- Lower half of a slide-in battery pack for a small quadcopter, pack mass about 19 g. Datum: middle of the front face at the underside; y to the rear, z up, mm.
- Contents: pouch cell 20 x 41 x 8, from y 14 to 55, and a charge board 24.4 x 11.5 x 0.8, from y 1, underside at z 4.7.
- A lid closes it for good at z 9.9. The lid's own front wall reaches down to the top of the charge board, z 5.5, round the board's two sockets. A post from the lid ends at z 2.55, y 4.9.
- The bay is 28 wide between its hooks; the aircraft's tail ends at y 57.9.
- To lock the pack, the aircraft offers a slot in its 1.1 thick floor, 6.6 wide and 2.3 long, whose rear edge is 1.55 ahead of the front face. The underside of this floor is at z 0. The opening above this floor is 8.8 wide, up to z 3.5.
- One thumb frees it with less than 10 N; nothing should catch on the ground. The aircraft stands on its motor pods, 10.3 below the datum.
- 200,000 a year; moulds open along z.

A separate catch and spring would cost two parts, so the latch is a tongue of the floor itself. ABS bends far enough for that, and the whole tub is one moulding with 0.95 mm sides and a 1.1 mm floor.

The tongue is 8 mm wide and 1.5 mm thick, freed by two slits. Its barb falls into the aircraft's slot and must rise 0.75 mm to leave it. Pressed 10.6 mm from its root, with the barb at 14.3 mm, the tongue needs about 6 N by beam theory, and a little less as the floor gives too. It is sunk by 0.4 mm with three flush ribs, so the thumb finds it and the ground does not.

Low ribs hold the cell at its sides and ends. Four small rests carry the charge board at z 4.7, above the moving tongue. A ridge 1 mm high at the tail gives a grip for pulling the pack out, and stays 9.3 mm above level ground.

CAD program (build123d, mm):

```python
"""Battery case, drawn about the aircraft's origin: the brief's datum is at (0, -5.85, 10.3) here."""

import math
from build123d import *

WALL, STIFF_WALL = 0.95, 1.1
DRAFT = 0.75
BODY_W = 14.3
TAIL_Y = 52
TAIL_W = 9.8
TAIL_CORNER_Y = 48
BELLY_Z = 10.3
BAY_Y = -6
BELLY_TOP = BELLY_Z + STIFF_WALL
PACK_W = 13.8
PACK_FOOT_W = 13.3
PACK_TOP = 20.2
PACK_Y = BAY_Y + 0.15
LATCH_W = 8
LATCH_ROOT_Y = 6.6
LATCH_SLIT = 0.8
BARB_Y = -7.7
BARB_H = 0.8
LATCH_T = 1.5
LATCH_SINK = 0.4
LATCH_TOP = BELLY_Z + LATCH_SINK + LATCH_T
CHARGER_YS = (-4.85, 6.6)
CHARGER_Z = 15
CHARGER_T = 0.8
CHARGER_TOP = CHARGER_Z + CHARGER_T
POWER_X = 7.5
CELL_SIZE = (20, 41, 8)
CELL_Y = 28.6
SIDES = (1, -1)


def lean(height, draft=DRAFT):
    return abs(height) * math.tan(math.radians(draft))


def mirrored(half):
    """A closed outline from its half at positive x."""
    return [*half, *((-x, y) for x, y in reversed(half))]


def brick(xs, ys, zs):
    (x0, x1), (y0, y1), (z0, z1) = sorted(xs), sorted(ys), sorted(zs)
    return Solid.make_box(x1 - x0, y1 - y0, z1 - z0, Plane((x0, y0, z0)))


def prism(outline, start, end, draft=0.0, plane=Plane.XY):
    """An outline drawn at start and extruded to end, narrowing by the draft."""
    wire = lambda points, level: Wire.make_polygon([plane.from_local_coords((*p, level)) for p in points])
    if not draft:
        return Solid.extrude(Face(wire(outline, start)), plane.z_dir * (end - start))
    clockwise = sum((b[0] - a[0]) * (b[1] + a[1]) for a, b in zip(outline, [*outline[1:], outline[0]]))
    narrow = inset_line([outline[-1], *outline, outline[0]], math.copysign(lean(end - start, draft), clockwise))[1:-1]
    sides = [Face(Wire.make_polygon([plane.from_local_coords(p) for p in ((*outline[k - 1], start), (*outline[k], start), (*narrow[k], end), (*narrow[k - 1], end))]))
             for k in range(len(outline))]
    return Solid(Shell([Face(wire(outline, start)), *sides, Face(wire(narrow, end))]))


def rib(xs, ys, root, tip, draft=0.6, plane=Plane.XY):
    (x0, x1), (y0, y1) = sorted(xs), sorted(ys)
    return prism([(x0, y0), (x1, y0), (x1, y1), (x0, y1)], root, tip, draft, plane)


def inset_line(points, by):
    """A polyline moved to its right by a wall's thickness."""
    ways = [(Vector(b) - Vector(a)).normalized() for a, b in zip(points, points[1:])]
    sides = [Vector(w.Y, -w.X) for w in ways]
    moved = [Vector(p) + (a + b) * (by / (1 + a.dot(b))) for p, a, b in zip(points, [sides[0], *sides], [*sides, sides[-1]])]
    return [(p.X, p.Y) for p in moved]


def tail_plan(width, front, inset=0.0):
    return mirrored(inset_line([(0, TAIL_Y), (TAIL_W, TAIL_Y), (width, TAIL_CORNER_Y), (width, front)], inset)[1:])


def belly_section(flank, inset, top):
    """A tub across the aircraft, with rounded bilges."""
    with BuildSketch(Plane.XZ.offset(-60)) as section:
        Polygon(*mirrored([(PACK_FOOT_W - inset, BELLY_Z + inset), *flank, top]), align=None)
        fillet(section.vertices().group_by(Axis.Y)[0], 2 - inset)
    return section.sketch


def pack_body(inset=0.0):
    with BuildPart() as body:
        extrude(belly_section([], inset, (PACK_W - inset, PACK_TOP + inset)), amount=70)
        add(prism(tail_plan(BODY_W, -20, inset + 0.3), PACK_TOP + inset, BELLY_Z + inset * STIFF_WALL / WALL, 2), mode=Mode.INTERSECT)
    return body.part


def ahead_of_pack():
    return prism([(PACK_Y, BELLY_Z - 1), (PACK_Y + 0.12, PACK_TOP + 1), (-20, PACK_TOP + 1), (-20, BELLY_Z - 1)], -20, 20, plane=Plane.YZ)


def latch_slits():
    return [brick((s * LATCH_W / 2, s * (LATCH_W / 2 + LATCH_SLIT)), (PACK_Y - 1, LATCH_ROOT_Y), (BELLY_Z - 0.1, BELLY_TOP + 0.1)) for s in SIDES]


floor, sunk = BELLY_TOP, BELLY_Z + LATCH_SINK
with BuildPart() as case:
    add(pack_body())
    front = [rib((s * (LATCH_W / 2 + LATCH_SLIT + 0.2), s * 15), (PACK_Y - 1, CHARGER_YS[0]), BELLY_Z, CHARGER_TOP) for s in SIDES]
    add([pack_body(WALL).cut(*front), ahead_of_pack(), *latch_slits()], mode=Mode.SUBTRACT)
    # the thumb latch: a sunk tongue of the floor with flush ribs, and a barb that drops into the slot in the aircraft's floor
    add(brick((-LATCH_W / 2, LATCH_W / 2), (PACK_Y + 0.3, LATCH_ROOT_Y + LATCH_T), (floor - 0.1, LATCH_TOP)))
    add(brick((-LATCH_W / 2, LATCH_W / 2), (PACK_Y - 1, LATCH_ROOT_Y), (BELLY_Z - 0.1, sunk)), mode=Mode.SUBTRACT)
    z = floor + 0.05
    add(prism([(PACK_Y + 1.6, floor - 0.3), (PACK_Y + 1.1, z + WALL), (BARB_Y - 1.7, z + WALL), (BARB_Y - 1.7, z + 0.3), (BARB_Y - 0.3, z - BARB_H),
               (BARB_Y, z - BARB_H), (BARB_Y, z), (PACK_Y, z), (PACK_Y, floor - 0.3)], 1 - LATCH_W / 2, LATCH_W / 2 - 1, plane=Plane.YZ))
    add([rib((0.6 - LATCH_W / 2, LATCH_W / 2 - 0.6), (y - 0.55, y + 0.55), sunk, BELLY_Z, 15) for y in (-4, -1.5, 1)])
    add(rib((-8, 8), (44.2, 45.8), BELLY_Z, BELLY_Z - 1, 12))
    # ribs round the cell, and rests under the charge board
    x, y = CELL_SIZE[0] / 2 + 0.3, CELL_Y - CELL_SIZE[1] / 2 - 0.3
    add([brick((s * x, s * (x + WALL)), (12, 44), (floor - 0.1, floor + 2.5)) for s in SIDES])
    add([rib((s * 5.5, s * 9), (CHARGER_YS[1], y), floor - 0.1, CHARGER_TOP) for s in SIDES])
    add([brick((s * 5.5, s * (5.5 + WALL)), (2 * CELL_Y - y, TAIL_Y - 1), (floor - 0.1, floor + 2.5)) for s in SIDES])
    rests = ((CHARGER_YS[0] - 0.4, CHARGER_YS[0] + 1), (CHARGER_YS[1] - 2, CHARGER_YS[1] + 0.4))
    add([rib((s * (POWER_X - 0.5), s * (POWER_X + 0.5)), ys, floor - 0.1, CHARGER_Z) for s in SIDES for ys in rests])

result = case.part
```
